- Stands between the base plate and the bearing cap of a small robot arm, and encloses the waist servo.
- Datum: waist axis x = y = 0, plate's top z = 0, rear +y.
- Plate and cap both have M3 holes at x ±17.5, y -16.5 and 34.5. The cap's underside is at z 40.
- The cap's front face is at y -22, with an M3 thread in it at x 0, z 43. The housing is to locate the cap there.
- The servo hangs from the cap and must touch nothing else: x ±12.35, y -10.1 to 35.1, z 11 to 40. Its lead drops through a slot in the plate at y 13.5.
- Screw heads on the plate leave 74 mm of width.
- A stalled joint tips or twists the arm with 2.9 N m.
- Dry, dusty; ten a year.

This is a box with a servo-shaped hole, loaded mostly in compression, so PA12 printed in powder and dyed black is enough.

The outline is 44 x 65 mm and 40 mm high. Four corner pillars carry 3.4 mm holes right through, so that long screws can clamp cap, housing and plate in one stack. Tipping sideways puts 2.9/0.035 = 83 N on a pair of screws, and the nylon between them is only squeezed.

The servo's room is 25.7 mm wide, which leaves 0.5 mm at each side. It must hang free, because the horn centres it and the cap alone holds it. Between the pillars the room widens to 39 mm, leaving side walls of 2.5 mm and space for the plug and lead. The bottom is open to the plate's slot.

At the front a lip, 30 mm wide and 3 mm thick, rises 7 mm past the cap's front face. It locates the cap, and an M3 screw ties the two.

The model, in CadQuery:

```python
"""Waist housing."""

import cadquery as cq

M3_CLEAR = 3.4
SERVO_W = 24.7
SERVO_TAIL = 35.1
HOUSING_W, HOUSING_FRONT, HOUSING_BACK, HOUSING_H, HOUSING_R = 44, -25, 40, 40, 4
HOUSING_LIP, HOUSING_PLAY, HOUSING_POCKET = (30, 3, 7), 0.5, (39, 40)  # the lip locates the cap; the servo hangs clear of the walls
HOUSING_BOLTS = [(x, y) for x in (-17.5, 17.5) for y in (-16.5, 34.5)]
CAP_FRONT, CAP_SCREW_Z = HOUSING_FRONT + HOUSING_LIP[1], 3

housing = (
    cq.Workplane("XY", origin=(0, (HOUSING_FRONT + HOUSING_BACK) / 2, 0))
    .box(HOUSING_W, HOUSING_BACK - HOUSING_FRONT, HOUSING_H, centered=(True, True, False))
    .edges("|Z")
    .fillet(HOUSING_R)
)
lip = (
    cq.Workplane("XY", origin=(0, HOUSING_FRONT, HOUSING_H))
    .box(*HOUSING_LIP, centered=(True, False, False))
    .edges("|X and >Z")
    .chamfer(0.6)
)

# the servo's room, its tail to the rear
room = cq.Workplane("XY", origin=(0, CAP_FRONT, 0)).box(
    SERVO_W + 2 * HOUSING_PLAY,
    SERVO_TAIL + HOUSING_PLAY - CAP_FRONT,
    HOUSING_H,
    centered=(True, False, False),
)
pocket = (
    cq.Workplane("XY", origin=(0, (HOUSING_BOLTS[0][1] + HOUSING_BOLTS[1][1]) / 2, 0))
    .box(*HOUSING_POCKET, HOUSING_H, centered=(True, True, False))
    .edges("|Z")
    .fillet(3)
)
bolts = cq.Workplane("XY").pushPoints(HOUSING_BOLTS).circle(M3_CLEAR / 2).extrude(HOUSING_H)
cap_screw = (
    cq.Workplane("XZ", origin=(0, CAP_FRONT, HOUSING_H + CAP_SCREW_Z))
    .circle(M3_CLEAR / 2)
    .extrude(HOUSING_LIP[1])
)

result = housing.union(lip).cut(room.union(pocket)).cut(bolts).cut(cap_screw)
```
